- A toy robot's left forearm is a cannon in two halves. This is the half that shows, away from the body.
- Datum: elbow axis on the arm's middle plane; x back, y up, z outward.
- Inner half: meets it at z = 0 and stays there for good. It has pegs of 1.6 by 2.2 at (±7.8, -17) and (±9, -31).
- Elbow: one cheek of the upper arm, 12.8 across, has its face at z = 2. The pivot is 4.2 across, and the arm bends 90°. When it is straight, the end of the upper arm lies at y = 6.2, and the tongue's corner stops against it.
- Muzzle: a plate 1.3 thick from y = -39 to -37.7, square, 18.3 across its flats, with rounded corners. It stands on a corner and must be held without play that rattles.
- Load: up to 60 N sideways at y = -38, shared with the inner half. It may bend but must not snap.
- Made for 200,000 robots a year.

The halves are cemented, so this one has sockets for the four pegs and no screw to spoil its face. It is ABS, which cements well, with a wall of 1.5 and a straight pull away from the seam.

The barrel swells from 9 high near the elbow to 12 near the nose. The nose is half of a 20.6 square on its corner. Its wall is 1.9, with a groove 1.36 wide and 0.8 deep that traps the muzzle plate as the halves close. The groove alone leaves the plate a play of 0.06 along the barrel and 0.14 across its flats, and it would rattle. So a drop of cement, thickened with dissolved ABS to fill such gaps, goes into the groove before the halves close. The plate is ABS too, and is then fixed to this half.

At the elbow it carries half the tongue: 11.8 across and 2 thick. The barrel is solid down to y = -9.2, to tie the tongue to the walls. With both halves the root is 9.2 by 4. At 60 N it sees 60 × 31.6 / 24.5 = 77 MPa, above the yield of ABS, so it will bend for good. Whether it stays whole is to be tested.

A raised band, an oval and shallow grooves give it its look, and all draw with the mould.

CAD program (FreeCAD, mm):

```python
"""Cannon outer."""

import FreeCAD as App
import Part
from FreeCAD import Vector
from math import copysign, cos, dist, pi, radians, sin, sqrt, tan


def box(x0, x1, y0, y1):
    """The corners of a rectangle."""
    return [(x0, y0), (x1, y0), (x1, y1), (x0, y1)]


def both(corners):
    """The corners of a symmetric outline from those of its +x half."""
    return [*corners, *((-c[0], *c[1:]) for c in reversed(corners) if c[0])]


WALL = 1.5
DRAFT, LEAN = 1.0, 1.4  # degrees: of straight walls, and of lofted ones at the parting
PEG_D, PEG_L, PEG_BOSS_D = 1.6, 2.2, 3.6
UPPER_ARM_L = 33
SLEEVE = [(6.6, -26.8), (7.9, -25.6, 1.2), (7.9, -23.7, 1), (7, -22.9, 0.3), (8.1, -22, 1), (8.1, -19.8, 1), (7.2, -19, 0.3), (8.3, -17.6, 1), (8, -16.4, 0.3), (9.2, -15.2, 1), (9.2, -12)]
TONGUE_D = 11.8
TONGUE_H = 2.0
ELBOW_PIVOT_D = 4.2
TONGUE = [(-4.6, -8), (4.6, -8), (4.6, 0), (3.6, SLEEVE[0][1] + UPPER_ARM_L - 0.02), (1.5, 5.4), (-4.6, 0)]
CANNON = ((-36, -12, 12, 12, 1.5), (-29, -11.2, 11.2, 11.2, 1.8), (-21, -10.6, 10.6, 10.6, 2.1), (-13, -9.7, 9.7, 9.7, 2.1), (-9.4, -9, 9, 9, 2.1), (-7.1, -7.4, 7.4, 7.4, 2.1))
CANNON_BAND = [(-14, -22.6), (-14, -27), (-9.6, -26.4, 1), (-5, -32, 1.5), (0, -30.5), (5, -32, 1.5), (9.6, -26.4, 1), (14, -27), (14, -22.6)]
CANNON_RINGS, CANNON_ZIGZAG = ((-23.8, -0.35), (-9.3, 0.25)), [(-9, -25.2), (-5, -30.1), (0, -29), (5, -30.1), (9, -25.2)]  # a ring's height and depth
CANNON_OVAL = both([(0, -22.5, 2), (4.4, -15, 6), (3.6, -9.8, 2.5)])
CANNON_PEGS = ((-7.8, -17), (7.8, -17), (-9, -31), (9, -31))
MUZZLE_SIDE, MUZZLE_R, MUZZLE_Y, MUZZLE_SEAT, MUZZLE_T = 20.6, 4.4, (-41.4, -35), -39, 1.3


def outline(corners, z=0.0, inset=0.0):
    """A closed wire at height z through corners (x, y) or (x, y, radius), drawn in by inset."""
    points = [Vector(c[0], c[1], z) for c in corners]
    hand = copysign(1, sum(a.x * b.y - b.x * a.y for a, b in zip(points, points[1:] + points[:1])))
    runs = []
    for k, corner in enumerate(corners):
        come = (points[k] - points[k - 1]).normalize()
        go = (points[(k + 1) % len(points)] - points[k]).normalize()
        turn, inward = come.getAngle(go), copysign(1, come.cross(go).z)
        middle = Vector(-come.y - go.y, come.x + go.x, 0).normalize()
        at = points[k] + middle * (hand * inset / cos(turn / 2))
        radius = max(corner[2] - inward * hand * inset, 0.2) if len(corner) > 2 else 0
        reach = radius * tan(turn / 2)
        if radius:
            runs.append((at - come * reach, at + middle * (inward * radius * (1 / cos(turn / 2) - 1)), at + go * reach))
        else:
            runs.append((at,))
    edges = []
    for run, following in zip(runs, runs[1:] + runs[:1]):
        if len(run) > 1:
            edges.append(Part.Arc(*run).toShape())
        edges.append(Part.LineSegment(run[-1], following[0]).toShape())
    return Part.Wire(edges)


def stepped(corners, steps):
    """A solid through an outline at several (height, inset)."""
    return Part.makeLoft([outline(corners, z, inset) for z, inset in steps], True, True)


def pad(corners, z0, z1):
    """An outline raised from z0 to z1 with draft."""
    return stepped(corners, [(z0, 0), (z1, (z1 - z0) * tan(radians(DRAFT)))])


def smooth(rows):
    """A function of y through rows (y, sizes ...), which never overshoots them."""
    ys = [r[0] for r in rows]
    rates = [[(v - u) / (b[0] - a[0]) for u, v in zip(a[1:], b[1:])] for a, b in zip(rows, rows[1:])]
    slopes = [rates[0], *([2 * p * q / (p + q) if p * q > 0 else 0 for p, q in zip(a, b)] for a, b in zip(rates, rates[1:])), rates[-1]]

    def at(y):
        y = min(max(y, ys[0]), ys[-1])
        k = max(i for i in range(len(ys) - 1) if ys[i] <= y)
        h = ys[k + 1] - ys[k]
        t = (y - ys[k]) / h
        return [(1 + 2 * t) * (1 - t) ** 2 * a + t * (1 - t) ** 2 * h * p + t * t * (3 - 2 * t) * b + t * t * (t - 1) * h * q for a, b, p, q in zip(rows[k][1:], rows[k + 1][1:], slopes[k], slopes[k + 1])]

    return at


def evenly(points, count, sizes=3):
    """count points at even steps along a fine chain of points."""
    run = [0]
    for a, b in zip(points, points[1:]):
        run.append(run[-1] + dist(a[:sizes], b[:sizes]))
    spots = []
    for k in range(count):
        s = run[-1] * k / (count - 1)
        i = max(j for j in range(len(run) - 1) if run[j] <= s)
        spots.append([u + (v - u) * (s - run[i]) / (run[i + 1] - run[i]) for u, v in zip(points[i], points[i + 1])])
    return spots


def arch(y, x0, x1, high, full):
    """A section from x0 to x1, high above the parting; its sides lean in, for draft. full: 2 is an ellipse, 4 nearly square."""
    middle, half = (x0 + x1) / 2, (x1 - x0) / 2
    lean, fine = min(high * tan(radians(LEAN)), half / 4), []
    power = 2 / full
    for t in (k * pi / 200 for k in range(201)):
        rise = round(sin(t), 9) ** power
        fine.append((middle + (half - lean * rise) * copysign(abs(cos(t)) ** power, cos(t)), y, high * rise))
    points = evenly(fine, 13)
    step = dist(points[0], points[1])
    first, last = [Vector(middle + s * (half + lean * step / high), y, -step) for s in (1, -1)]
    curve = Part.BSplineCurve()
    curve.interpolate(Points=[first, *(Vector(*p) for p in points), last], Parameters=[float(k) for k in range(15)])
    return Part.Wire([curve.toShape(), Part.LineSegment(last, first).toShape()])


def lofted(rows, wall=0.0, shut=True, count=14):
    """A body lofted through rows (y, x0, x1, high, full), to a little below the parting, and its first and last y.
    With wall: the room inside it, which runs out past its ends if they aren't shut; a wall below nought gives a skin round it."""
    at = smooth(rows)
    reach = wall if shut or wall < 0 else -wall
    low, top = rows[0][0] + reach, rows[-1][0] - reach
    ball = [(wall * sin(t), wall * cos(t)) for t in (k * pi / 16 for k in range(-8, 9))]
    pick, fine = (min, max) if wall >= 0 else (max, min), []
    for y in (low + (top - low) * (1 - cos(k * pi / 120)) / 2 for k in range(121)):
        near = [(at(y + dy), dr) for dy, dr in ball if wall >= 0 or rows[0][0] - 1e-6 <= y + dy <= rows[-1][0] + 1e-6]
        fine.append((y, pick[1](s[0] + dr for s, dr in near), pick[0](s[1] - dr for s, dr in near), pick[0](s[2] - dr for s, dr in near), at(y)[3]))
    fine = [r for r in fine if r[2] - r[1] > 2 and r[3] > 1]
    sections = [arch(*r) for r in evenly(fine, count, 4)]
    return Part.makeLoft(sections, True, False, False, 8), fine[0][0], fine[-1][0]


def body(rows, wall=0.0, shut=True, count=14):
    """The same, cut off at the parting, with draft on its ends."""
    whole, first, last = lofted(rows, wall, shut, count)
    return whole.common(pad(box(-100, 100, first + 0.1, last - 0.1), 0, 30))


def on(rows, x, y, lift=0.0):
    """The point of a lofted body's face over (x, y), lifted by so much."""
    x0, x1, high, full = smooth(rows)(y)
    half, rise = (x1 - x0) / 2, 1
    for _ in range(6):
        rise = max(1 - abs((x - (x0 + x1) / 2) / (half - min(high * tan(radians(LEAN)), half / 4) * rise)) ** full, 0) ** (1 / full)
    return Vector(x, y, high * rise + lift)


def hollow(corners, z0, z1):
    """A cutter that widens upward: a pocket in the side that shows or, taken from a room, a rib."""
    return stepped(corners, [(z0, 0), (z1, -(z1 - z0) * tan(radians(DRAFT)))])


def strip(path, width):
    """The corners of a band along a path of points."""
    points = [Vector(*p) for p in path]
    ways = [(points[min(k + 1, len(points) - 1)] - points[max(k - 1, 0)]).normalize() for k in range(len(points))]
    sides = [[(p.x - s * w.y * width / 2, p.y + s * w.x * width / 2) for p, w in zip(points, ways)] for s in (1, -1)]
    return sides[0] + sides[1][::-1]


def span(rows, corners):
    """Heights below and above a body's face, under an outline."""
    heights = [on(rows, a[0] + (b[0] - a[0]) * t, a[1] + (b[1] - a[1]) * t).z for a in corners for b in corners for t in (0, 0.25, 0.5)]
    return max(min(heights) - 1.5, 0), max(heights) + 3


def raised(rows, lift, *outlines):
    """Plates that follow a body's face and stand lift above it."""
    skin = lofted(rows, -lift)[0]
    return [solid for corners in outlines for solid in pad(corners, *span(rows, corners)).common(skin).Solids]


def sunk(rows, depth, *outlines):
    """Cutters for grooves and recesses that follow a body's face, depth below it."""
    core = lofted(rows, depth, False)[0]
    return [solid for corners in outlines for solid in hollow(corners, *span(rows, corners)).cut(core).Solids]


def dimple(at, d):
    """A cutter for a small conical dent."""
    dent = Part.makeCone(0.25, d / 2, 0.65, at + Vector(0, 0, -0.55))
    return dent.fuse(Part.makeCone(d / 2, d / 2 + 0.1, 2.4, at + Vector(0, 0, 0.1)))


def boss(at, d, foot=-1.0):
    """Taken from a room, it leaves a boss that hangs from the wall down to foot."""
    cone = Part.makeCone(d / 2, d / 2 + 30 * tan(radians(0.6)), 30, Vector(*at, foot))
    return cone.rotated(Vector(*at, 0), Vector(0, 0, 1), 180 if at[0] < 0 else 0)  # the seam lies in the side wall


def socket(at):
    """The hole for a peg, with its lead-in."""
    lead = Part.makeCone(PEG_D / 2 + 0.35, PEG_D / 2 + 0.05, 0.4, Vector(*at, -0.1))
    return lead.fuse(Part.makeCylinder(PEG_D / 2 + 0.05, PEG_L + 0.1, Vector(*at, 0.3)))


def tongue():
    slope = TONGUE_H * tan(radians(DRAFT))
    disc = Part.makeCone(TONGUE_D / 2, TONGUE_D / 2 - slope, TONGUE_H)
    disc = disc.rotated(Vector(0, 0, 0), Vector(0, 0, 1), -90)  # the seam lies inside the plate
    plate = disc.fuse(pad(TONGUE, 0, TONGUE_H)).removeSplitter()
    pivot = ELBOW_PIVOT_D / 2 + 0.1
    return plate.cut(Part.makeCone(pivot, pivot + slope, TONGUE_H))


def diamond():
    reach = MUZZLE_SIDE / sqrt(2)
    return [(reach, 0, MUZZLE_R), (0, reach, MUZZLE_R), (-reach, 0, MUZZLE_R), (0, -reach, MUZZLE_R)]


def muzzle_prism(steps):
    """The cannon's square nose, through (y, inset)."""
    prism = stepped(diamond(), [(-y, inset) for y, inset in steps]).rotated(Vector(0, 0, 0), Vector(1, 0, 0), 90)
    return prism.common(Part.makeBox(40, 50, 20, Vector(-20, -50, 0)))


tip, root = MUZZLE_Y

half = body(CANNON, count=12)
half = half.fuse(raised(CANNON, 0.7, CANNON_BAND, CANNON_OVAL)).removeSplitter()

slots = [strip([(s * 0.8 - 0.6, -24.9), (s * 0.8 + 0.6, -27.7)], 0.7) for s in (-1, 1)]
half = half.cut([dimple(on(CANNON, 0, -12.4, 0.7), 2), *sunk(CANNON, -0.1, *slots)])

rings = [ring for y, deep in CANNON_RINGS for ring in sunk(CANNON, deep, box(-14, 14, y - 0.22, y + 0.22))]
half = half.cut([*sunk(CANNON, -0.35, strip(CANNON_ZIGZAG, 0.5)), *rings])

nose = muzzle_prism([(tip, 2.2), (tip + 0.15, 0.5), (tip + 0.7, 0), (root - 0.6, 0), (root - 0.15, 0.5), (root, 2.2)])
half = half.fuse([nose, tongue()]).removeSplitter()

room = body(CANNON, WALL, count=12).cut([*(boss(at, PEG_BOSS_D) for at in CANNON_PEGS), hollow(box(-9, 9, -9.2, 0), -1, 9)])
half = half.cut(room)

groove = [(MUZZLE_SEAT - 0.1, 1.9), (MUZZLE_SEAT - 0.03, 1.1), (MUZZLE_SEAT + MUZZLE_T + 0.03, 1.1), (MUZZLE_SEAT + MUZZLE_T + 0.1, 1.9)]  # a drop of cement in it takes up the muzzle's play
half = half.cut(muzzle_prism([(tip - 1, 1.9), *groove, (root - 0.6, 2), (root + 1, 3.2)]))
half = half.cut([socket(at) for at in CANNON_PEGS])

result = half
Part.show(result)
```
